We need the target that tells a printer's lifting gantry where its travel ends. It rides on the outer face of a gantry beam and must trip two inductive sensors on fixed studs, one at each end of the travel.

Take the beam's outer face as x = 0, outward positive, and the middle of its upper slot as z = 0. The slot runs level, has an 8.2 mm mouth and takes M5 nuts. The beam's top is at z = 20. Both sensor faces cover x = 47 to 62 and are 32 mm wide along the beam. At the top of the travel the upper one looks down from z = 18; at the bottom the lower one looks up from z = 12. They switch on steel within 4 mm. The studs' faces are at x = 62 and must not be touched.

Speed is 30 mm/s, in a warm, dry chamber. There are two per machine, 240 a year.

One level blade can serve both sensors, since their faces leave 6 mm between them in the flag's own frame. A 2 mm sheet at z = 14 to 16 gives each a 2 mm gap, half of the switching range.

The sensors want steel, and galvanised DX51D needs no paint. The piece is laser cut and folded once into an angle. Its upright leg lies on the beam from z = -12 to 16, below the beam's top. The blade reaches x = 59, so it covers 12 of the sensor's 15 mm and stays 3 mm off the studs. It is 40 mm wide, 4 mm more than the sensor at each side.

Two 5.5 mm holes, 20 mm apart along the slot, take M5 screws and keep the blade from tilting.

CAD program (OpenSCAD, mm):

```openscad
// Z flag. Stands out from the Y beam's outer face, x = 0, and comes under the home sensor at the top of the travel

$fn = 96;

SIDES = [-1, 1];
CLEARANCE_5 = 5.5;
POST_T = 2;
HOME_PITCH = 20;
Z_FLAG_W = 40;
Z_FLAG_REACH = 59;
Z_FLAG_RISE = 16;
Z_FLAG_DROP = 12;
eps = 0.01;

// The area under the flag and outward of the beam, inset from the sheet's outer face, with a round top corner.
module bend_area(inset, r, over = 0) {
    right = Z_FLAG_REACH + over;
    bottom = -Z_FLAG_DROP - over;
    top = Z_FLAG_RISE - inset;
    hull() {
        translate([inset + r, top - r]) circle(r);
        polygon([[inset, bottom], [right, bottom], [right, top]]);
    }
}

// The section of a folded sheet.
module folded(t) {
    difference() {
        bend_area(0, 2 * t);
        bend_area(t, t, eps);
    }
}

difference() {
    rotate([90, 0, 0])
        linear_extrude(Z_FLAG_W, center = true)
            folded(POST_T);

    for (s = SIDES)
        translate([-eps, s * HOME_PITCH / 2, 0])
            rotate([0, 90, 0])
                cylinder(d = CLEARANCE_5, h = POST_T + 2 * eps);
}
```
